- One cheek of a plough's lower hitch point, ISO 730 category 3. Eight go into each machine, 80 a year.
- Datum: the hitch pin's centre, x rearward, z up.
- Pin: 36.6 mm. The hitch ball sits between two cheeks that stand 58 mm apart.
- Frame tube to hang from: 140 mm square, lying across the travel. Its front face is at x = 90 and its underside at z = 155.
- Worst load: 60 kN along the travel on one cheek, when an outer plough body strikes a stone.
- A round boss, 60 mm across, is welded on beside the ball.
- Soil, rain and frequent hitching.

The pin hangs below and ahead of the tube, so a cheek fixed to one face only would peel off its weld. This one is hooked: it reaches 100 mm along the tube's underside and 100 mm up its front.

Plate of 20 mm S355 is laser-cut to the outline. Just under the tube it is 188 mm wide. There 60 kN × 155 mm = 9.3 kNm bends it to 79 N/mm². At the pin the bearing pressure is 60,000 / (37 × 20) = 81 N/mm².

The 37 mm hole gives the pin 0.4 mm of play, so it can be pulled by hand. It is bored in line with its partner after welding. The lower end is rounded at 55 mm and leaves 41 mm of steel in front of the hole.

The model, in CadQuery:

```python
"""Hitch lug, drawn in the tractor's coordinates: the hitch pin's centre lies at x = 2860, z = 535, and the plate's middle at y = 0."""

import cadquery as cq

HITCH = (2860, 535)
LUG_T = 20
HITCH_HOLE = 37
BEAM = 140
BEAM_Z = 760
CROSSBAR_X = 3020
CORNER_R = 55

(x, z), under, front = HITCH, BEAM_Z - BEAM / 2, CROSSBAR_X - BEAM / 2

# The three corners around the hitch pin are rounded
pin_corners = cq.selectors.BoxSelector((x - 61, -1, z - 61), (x + 61, 1, z + 51))

lug = (
    cq.Workplane("XZ")
    .polyline([
        (x - 60, z - 60),
        (x + 60, z - 60),
        (front + 100, under - 25),
        (front + 100, under),
        (front, under),
        (front, under + 100),
        (front - 30, under + 100),
        (x - 60, z + 50),
    ])
    .close()
    .extrude(LUG_T / 2, both=True)
    .edges("|Y")
    .edges(pin_corners)
    .fillet(CORNER_R)
)

hitch_hole = cq.Workplane("XZ").moveTo(x, z).circle(HITCH_HOLE / 2).extrude(LUG_T, both=True)

result = lug.cut(hitch_hole)
```
